Motor leads are wound 3¾ turns round a blackened steel shaft in a robot's elbow. As the forearm rolls ±200°, the coil tightens and loosens and would rub on the steel. Put something between them that spares the leads.

The shaft is Ø50 and turns with the forearm. Its free length starts at a gear's flat face, datum 0, and ends at a flange at 206.4 mm, where a 5 mm fillet runs up. The fillet is highly stressed and mustn't be scratched or notched. The coil lies on a radius of about 40 mm, so stay within radius 30. Before the gear is screwed on, the shaft's rear end is open.

There's no load beyond the leads' own touch. Temperature 0 to 45 °C, some grease mist. We use 1,200 a year.

The leads need a smooth, slippery surface that can give way when they pull. A loose tube does this: it may turn on the shaft, so it needs no fixing and no hole in a stressed part. Acetal slides well against cable jackets and isn't harmed by grease.

Extruded tube of Ø55 with a 2 mm wall is sawn to length and deburred at both ends, as the leads pass over its front end. Nothing else is done to it. The Ø51 bore leaves 0.5 mm all round the shaft. It slips on over the open rear end.

The length is 202.5 mm. Lying 0.5 mm off the gear's face, it ends at 203 mm, where the fillet has risen only 0.26 mm, less than the gap. If the loose tube sags onto the fillet's start, soft acetal doesn't scratch it. It has about 1 mm of end play in all.

The model, in OpenSCAD:

```openscad
// Cable sleeve. z runs toward the flange from the sleeve's rear end, which lies 0.5 mm off the gear's face (datum 0).

$fn = 96;

SLEEVE_D = 55;  // lies loose on the shaft under the wrist leads
SLEEVE_WALL = 2;
SLEEVE_L = 202.5;

eps = 0.01;

module disc(d, start, end, bore) {
    translate([0, 0, start])
        difference() {
            cylinder(d = d, h = end - start);
            translate([0, 0, -eps])
                cylinder(d = bore, h = end - start + 2 * eps);
        }
}

disc(SLEEVE_D, 0, SLEEVE_L, SLEEVE_D - 2 * SLEEVE_WALL);
```
